The job here is to hold a bullet camera and let it move 8 mm either way for focus, inside a nylon housing. Datum: the barrel's axis and its front end, in mm.

The barrel is 21 in diameter and 70 long; its lead leaves the middle of the back. The housing's inside runs from 29 to 139 behind the datum. It is 30 wide and 28.5 tall, with its ceiling 16.7 above the axis, its floor 11.8 below, and the clamping wall 15 to one side. An M6 knob comes through that wall, level with the axis and 88 behind the datum. It reaches 12 past the wall and pulls with about 290 N.

The fitter must be able to free the camera, turn it to level the picture and lock it again with a key from below. The floor is a 9 mm cover, which may have an opening but stays on. The lead must be gripped where it leaves your part, in a slit rubber tube of 7 outside diameter and 4 long. 60 a year.

Acetal slides well on nylon without grease, which suits a clean housing. I mill the block 53 mm long, 29.7 wide and 28.2 tall. That leaves 0.15 mm above and below and 0.3 mm on the side away from the clamping wall, where the knob draws it up.

The barrel sits 25 mm deep in a 21.2 mm bore. Behind it, an 18 mm relief, 12 mm deep, gives the lead room to turn aside. The lead's hole is 6.9 mm, so it squeezes the rubber tube. It lies 6.8 mm off the axis, away from the knob. On the axis it would break into the M6 thread, which is 14 mm deep; here 4.3 mm of acetal stays between them.

Below the bore the wall is only about 1 mm thick, too thin for a set screw. A round keel, 10 mm across and 7 tall, gives the M4 thread 8 mm. It hangs into the cover's opening, where the key reaches it.

CAD program (build123d, mm):

```python
"""Camera slide. x runs back along the barrel, y toward the knob, z up; the middle of the barrel's front end is at (-95, -15, -34.7)."""

from build123d import *

GRIP_SEAT = 6.9
BOSS_T = 13
HOUSING_W = 44
SEAM = -46.5
WALL, ROOF = 7, 5
CAMERA_W, CAMERA_Z, CAMERA_D, CAMERA_L, CAMERA_TIP = -15, -34.7, 21, 70, -95  # 21 mm bullet camera
SIDE = CAMERA_W + HOUSING_W / 2
SLIDE_U = (-50, 3)
SLIDE_PLAY = 0.15
SLIDE_CABLE_W, SLIDE_CABLE_D, CAMERA_PLAY, CABLE_ROOM = -21.8, GRIP_SEAT, 0.2, (18, 12)  # the camera's cable leaves the middle of its back
KEEL_U = -37
KEEL_D = 10
KEEL_H = 7
KNOB_U = -7
STEM_NUT = 14
UP = (Align.CENTER, Align.CENTER, Align.MIN)
DOWN = (Align.CENTER, Align.CENTER, Align.MAX)
CUT = Mode.SUBTRACT


def shape(*corners):
    """A face from corners (x, y) or (x, y, radius)."""
    with BuildSketch(mode=Mode.PRIVATE) as face:
        Polygon(*[c[:2] for c in corners], align=None)
        for x, y, radius in (c for c in corners if len(c) == 3):
            fillet(face.vertices().sort_by_distance((x, y, 0))[0], radius)
    return face.sketch


def panel(x0, x1, y0, y1, radius=0):
    return shape(*[(x, y, radius) if radius else (x, y) for x, y in ((x0, y0), (x1, y0), (x1, y1), (x0, y1))])


def prism(face, start, end, plane=Plane.XY, rounded=0, ends=(-1,)):
    """A face drawn on a plane and extruded between two offsets; the edges of the named ends may be rounded."""
    with BuildPart(mode=Mode.PRIVATE) as solid:
        with BuildSketch(plane.offset(start)):
            add(face)
        extrude(amount=end - start)
        if rounded:
            fillet([e for end in ends for e in solid.faces().sort_by(Axis((0, 0, 0), plane.z_dir))[end].edges()], rounded)
    return solid.part


def holes(places, way, d, depth, sink=0, pointed=False):
    """Cuts holes from the places along a direction, countersunk at 90 degrees to the diameter sink; a pointed one ends in the drill's cone."""
    with Locations(*[Plane(place, z_dir=way) for place in places]):
        Cylinder(d / 2, depth, align=UP, mode=CUT)
        if sink:
            Cone(sink / 2, d / 2, (sink - d) / 2, align=UP, mode=CUT)
        if pointed:
            with Locations((0, 0, depth)):
                Cone(d / 2, 0, 0.3 * d, align=UP, mode=CUT)


X, Y, Z = Vector(1, 0, 0), Vector(0, 1, 0), Vector(0, 0, 1)

top, inside = -BOSS_T - ROOF - SLIDE_PLAY, SIDE - WALL
with BuildPart() as slide:
    add(prism(panel(*SLIDE_U, SIDE - HOUSING_W + WALL + 2 * SLIDE_PLAY, inside, 2), SEAM + SLIDE_PLAY, top))
    with Locations((KEEL_U, CAMERA_W, SEAM + SLIDE_PLAY)):
        Cylinder(KEEL_D / 2, KEEL_H, align=DOWN)
    holes([(SLIDE_U[0], CAMERA_W, CAMERA_Z)], X, CAMERA_D + CAMERA_PLAY, CAMERA_TIP + CAMERA_L - SLIDE_U[0])
    holes([(CAMERA_TIP + CAMERA_L, CAMERA_W, CAMERA_Z)], X, *CABLE_ROOM)
    holes([(SLIDE_U[0], SLIDE_CABLE_W, CAMERA_Z)], X, SLIDE_CABLE_D, SLIDE_U[1] - SLIDE_U[0])
    holes([(KEEL_U, CAMERA_W, CAMERA_Z)], -Z, 4, CAMERA_D)
    holes([(KNOB_U, inside, CAMERA_Z)], -Y, 6, STEM_NUT)

result = slide.part
```
